- Main left wall of a 160 kg tracked slope mower. 400 a year, used in wet grass.
- Datum: x forward, z up from the ground, y inward from the wall's outer face.
- Gearmotor inside: 56 mm nose at x -211, z 262; four M8 on an 86 mm circle, the first 39° above forward; 120 N m peak. Its housing rises past the wall behind x -132.
- Lift pivots at x 22 and 308, z 302, in bushes 25 mm outside with 2 mm flanges. Levers or washers run on both sides, 39 mm apart, centred on y 17.
- A 1,500 N actuator is pinned above at x 86, z 369, y 17.
- Outside, a track support tube lies at z 113 to 153, x -280 to 240, and brings up to 154 N m of tipping moment.
- Cross-members join at x -280 and 426.
- The deck's rod ends reach y 1 and sweep from x 383, z 219 to x 469, z 89.
- The deck's front lift pin reaches y 20, and at full height stands at x 111, z 265.
- The bumper's nearest M10 nut sits at y 37, z 306 and reaches back to x 411.
- On top, the cover's foot bolts to an M6 clinch nut at x -34, y 16, and the actuator's lead passes a grommet in a 10 mm hole at x -2, y 17.

The wall needs a stiff top edge that also carries the pivots on two supports. I fold both from one 4 mm S235 sheet: a wall 210 mm high, a 34 mm rail across its top and a 44 mm lip down the inside. Laser cutting and two bends suit 400 a year.

Each 25 mm pivot bore passes through wall and lip, and is reamed after welding so that the two holes line up. The 34 mm rail leaves 2.5 mm a side inside the levers, for a 2 mm bush flange and 0.5 mm of play.

The rail starts at x -95, clear of the gearbox housing. There the flat wall has a 56.4 mm hole for the nose and four 9 mm holes.

Ahead of x 315 the wall is cut away below z 250, because the deck's rod ends would strike it. The tipping moment over the 520 mm tube gives 154,000 / (520 × 4² / 6) = 111 MPa in the plate, before any bracing helps.

The part in CadQuery (millimetres):

```python
"""Left side plate. The code builds the right one, with y inward as in the brief, and mirrors it: in the result inward is -y."""

import math
import cadquery as cq

PLATE = 4
CLEAR = {3: 3.4, 4: 4.5, 6: 6.6, 8: 9, 10: 11, 12: 13.5, 16: 17, 20: 21}  # clearance holes
CLINCH_HOLE = {4: 5.4, 6: 8.7}  # no sheet is tapped: it takes a clinch nut or a lock nut
FRAME_Y, FRAME_REAR, FRAME_FRONT, FRAME_BOTTOM = 296, -280, 426, 113
RAIL_TOP, RAIL_W, RAIL_UNDER, RAIL_LIP = 323, 34, 250, 44
RAIL_REAR, LIP_FRONT = -95, 386
LEAD_HOLE_X, LEAD_HOLE = -2, 10
SPROCKET = (-211, 262)
BEAM_TOP = 153
MOTOR_TILT = 6
GEARBOX_BOLT_R = 43
GEARBOX_NOSE_D = 56
FRONT_PIVOT, REAR_PIVOT = (308, 302), (22, 302)
ARM_L, ARM_DROP = 200, 22
PLAY = 0.2
PIVOT_BUSH_D = 25
LIFT_UP = 11.4


def polar(radius, degrees, centre=(0, 0)):
    return centre[0] + radius * math.cos(math.radians(degrees)), centre[1] + radius * math.sin(math.radians(degrees))


FOOT_SCREW = (-34, 280)


def outline(*corners):
    """A polygon; a corner (x, y, r) is rounded."""
    sketch = cq.Sketch().polygon([c[:2] for c in (*corners, corners[0])])
    for x, y, radius in [c for c in corners if len(c) == 3]:
        sketch = sketch.vertices(cq.selectors.NearestToPointSelector((x, y, 0))).fillet(radius).reset()
    return sketch


GEARBOX_BOLTS = [polar(GEARBOX_BOLT_R, 45 + 90 * k - MOTOR_TILT, SPROCKET) for k in range(4)]


def make_right_side_plate():
    """Side wall and folded rail in one; the gearmotor bolts to its rear end."""
    lip_z, inner = RAIL_TOP - RAIL_LIP, RAIL_W - 2 * PLATE
    plate = (
        cq.Workplane("YZ", origin=(FRAME_REAR, 0, 0))
        .polyline([(RAIL_W, lip_z), (RAIL_W, RAIL_TOP), (0, RAIL_TOP), (0, FRAME_BOTTOM),
                   (PLATE, FRAME_BOTTOM), (PLATE, RAIL_TOP - PLATE),
                   (RAIL_W - PLATE, RAIL_TOP - PLATE), (RAIL_W - PLATE, lip_z)])
        .close()
        .extrude(FRAME_FRONT - FRAME_REAR)
        .edges("|X and >>Z[-2]").fillet(PLATE)
        .edges("|X and >Z").fillet(2 * PLATE)
    )
    profile = outline((FRAME_REAR, FRAME_BOTTOM), (315, FRAME_BOTTOM, 24), (315, BEAM_TOP, 10), (215, RAIL_UNDER, 28),
                      (FRAME_FRONT - 12, RAIL_UNDER, 5), (FRAME_FRONT, lip_z), (FRAME_FRONT, RAIL_TOP), (RAIL_REAR, RAIL_TOP),
                      (RAIL_REAR, RAIL_TOP - 2 * PLATE), (FRAME_REAR, RAIL_TOP - 2 * PLATE))
    plate = plate.intersect(cq.Workplane("XZ").placeSketch(profile).extrude(-RAIL_W))

    # the rail stops short of the gearbox
    plate = plate.cut(
        cq.Workplane(origin=(FRAME_REAR, PLATE, 0)).box(RAIL_REAR - FRAME_REAR, RAIL_W, RAIL_TOP, centered=False)
    )
    # and its lip short of the bumper's nuts
    plate = plate.cut(
        cq.Workplane(origin=(LIP_FRONT, inner, 0)).box(FRAME_FRONT - LIP_FRONT, RAIL_W, RAIL_TOP, centered=False)
    )

    plate = plate.cut(
        cq.Workplane("XZ").pushPoints([FRONT_PIVOT, REAR_PIVOT]).circle(PIVOT_BUSH_D / 2).extrude(-RAIL_W)
    )
    plate = plate.cut(
        cq.Workplane("XZ").pushPoints([SPROCKET]).circle(GEARBOX_NOSE_D / 2 + PLAY).extrude(-RAIL_W)
    )
    plate = plate.cut(
        cq.Workplane("XZ").pushPoints(GEARBOX_BOLTS).circle(CLEAR[8] / 2).extrude(-RAIL_W)
    )
    # room for the deck pin at full height
    plate = plate.cut(
        cq.Workplane("XZ", origin=(0, inner, 0))
        .pushPoints([polar(ARM_L, 180 + ARM_DROP - LIFT_UP, FRONT_PIVOT)])
        .circle(15)
        .extrude(-2 * PLATE)
    )
    plate = plate.cut(
        cq.Workplane("XY", origin=(FOOT_SCREW[0], FRAME_Y - FOOT_SCREW[1], RAIL_TOP))
        .circle(CLINCH_HOLE[6] / 2)
        .extrude(-PLATE)
    )
    return plate.cut(
        cq.Workplane("XY", origin=(LEAD_HOLE_X, RAIL_W / 2, RAIL_TOP)).circle(LEAD_HOLE / 2).extrude(-PLATE)
    )


piece = make_right_side_plate()

result = piece.mirror("XZ")
```
